Design the inner bearing for the intermediate gear shaft of a small walking robot. Take the inside face of the gear case's wall as zero, positive into the gear bay.
- The wall is aluminium, 1.5 mm thick, with a 5 mm reamed hole.
- The shaft is steel, 2.95 mm, turning at 370 rpm.
- A gear hub, 10 mm across, turns with the shaft. Its end face is at +5.7 and needs an axial stop with about 0.15 mm of play.
- On the far side of the wall a plastic holder hangs on this part. Its 5.1 mm wide slot starts 0.2 mm beyond the wall and is 3.2 mm deep.

The radial load is about 6 N with the drive jammed, and much less in walking. Grease is allowed. Sixty a year.

Three jobs lie on one axis: bearing, axial stop and locating peg. All are round, so one turned piece does them, in phosphor bronze, which runs well on greased steel.

The body is 5.03 mm across, a press fit in the 5 mm hole. It continues 1.4 mm beyond the wall as a peg, 1.2 mm of it inside the holder's slot. A 0.3 mm chamfer leads it into both.

On the gear side the flange is 6 mm across and 5.55 mm long, so it ends 0.15 mm short of the hub. A thin flange would need a loose spacer there. The length also helps the bearing: the 3 mm bore runs 8.45 mm, and the jam load gives only 6 / (3 x 8.45) = 0.24 MPa. The bore is chamfered at the flange end.

The model, in CadQuery:

```python
"""Counter bush."""

import cadquery as cq

FLOAT = 0.15  # left over in a stack of gears or eyes, for their tolerances
INNER_TIGHT = 0.03
LEAD = 0.3
HOUSING_IN = 11
WALL = 1.5
SHAFT_D = 3
INNER_BUSH_D = 5
PILOT_L = 1.4
COUNTER_FLANGE_D = 6  # the countershaft's inner bush reaches to its wheel's hub
WHEEL_W = 3
WHEEL_HUB_L = 5
FIRST_WHEEL_Y = 26.2  # its outer face, from the middle
WHEEL_L = WHEEL_W + WHEEL_HUB_L
COUNTER_FLANGE_T = FIRST_WHEEL_Y - WHEEL_L - FLOAT - HOUSING_IN - WALL

flange_d = COUNTER_FLANGE_D
flange_t = COUNTER_FLANGE_T

bush = (
    cq.Workplane("XY")
    .circle(flange_d / 2)
    .extrude(flange_t)
    .faces("<Z")
    .workplane()
    .circle((INNER_BUSH_D + INNER_TIGHT) / 2)
    .extrude(WALL + PILOT_L)
    .faces(">Z")
    .workplane()
    .hole(SHAFT_D)
)
bush = bush.faces("<Z").edges(cq.selectors.RadiusNthSelector(-1)).chamfer(LEAD)
bush = bush.faces(">Z").edges(cq.selectors.RadiusNthSelector(0)).chamfer(LEAD)

result = bush
```
